This housing holds the two bearings on which a robot's drive unit swivels, and sits in a 10 mm carriage plate. Heights are from the plate's underside. The plate has a 92.5 mm hole and four M6 threads in a square on a 106 mm circle. Both bearings are 50 x 80 x 16 mm; the lower one starts at 0 and the upper one ends at 44 mm, with a 57 mm spacer between their inner rings. Braking pushes the wheels sideways with 310 N at the floor, 171 mm below the datum. The carriage is lifted and dropped with the suspension. 400 a year.

The bearings' centres are 28 mm apart, so 310 N at the floor becomes 310 × 179 / 28 = 2.0 kN on the upper one and 2.3 kN on the lower. That calls for stiff, aligned seats, which I turn in thick-walled C45 tube.

The body is 92 mm outside, leaving 6 mm of wall round the bearings. It drops through the plate from above until its flange, 118 mm across and 8 mm thick, lies on top and takes four M6 screws.

Between the seats the bore narrows to 72 mm, a 4 mm shoulder for each outer ring that still clears the spacer. The lower bearing is pressed into 79.97 mm. The upper seat is 80 mm and 0.4 mm deeper than its bearing, so the ring can float: the inner rings are clamped on their spacer, and two fixed outer rings would fight them.

The model, in CadQuery:

```python
"""Swivel seat."""

import cadquery as cq

THICK_PLATE = 10
CLEAR = {3: 3.4, 4: 4.5, 5: 5.5, 6: 6.6, 8: 9}  # clearance holes, ISO 273
END_PLAY = 0.4
SWIVEL_BEARING = (50, 80, 16, 59)  # 6010
SEAT_D, SEAT_H, SEAT_FLANGE_D, SEAT_FLANGE, SEAT_PCD = 92, 44, 118, 8, 106
SEAT_BORE, SEAT_PRESS = 72, 79.97  # between the bearings; the lower bearing's seat, N7


def square_pattern(circle):
    return [(a * circle / 8**0.5, b * circle / 8**0.5) for a in (-1, 1) for b in (-1, 1)]


_, outside, width, _ = SWIVEL_BEARING
flange = cq.Workplane("XY").workplane(offset=THICK_PLATE).circle(SEAT_FLANGE_D / 2).extrude(SEAT_FLANGE)
seat = (
    cq.Workplane("XY")
    .circle(SEAT_D / 2)
    .extrude(SEAT_H)
    .union(flange)
    .faces(">Z")
    .workplane()
    .cboreHole(SEAT_BORE, outside, width + END_PLAY)
    .faces("<Z")
    .workplane()
    .circle(SEAT_PRESS / 2)
    .cutBlind(-width)  # 6010, pressed in
    .faces("<Z or >Z")
    .edges()
    .chamfer(0.8)
    .faces(">Z")
    .workplane()
    .pushPoints(square_pattern(SEAT_PCD))
    .hole(CLEAR[6])
)

result = seat
```
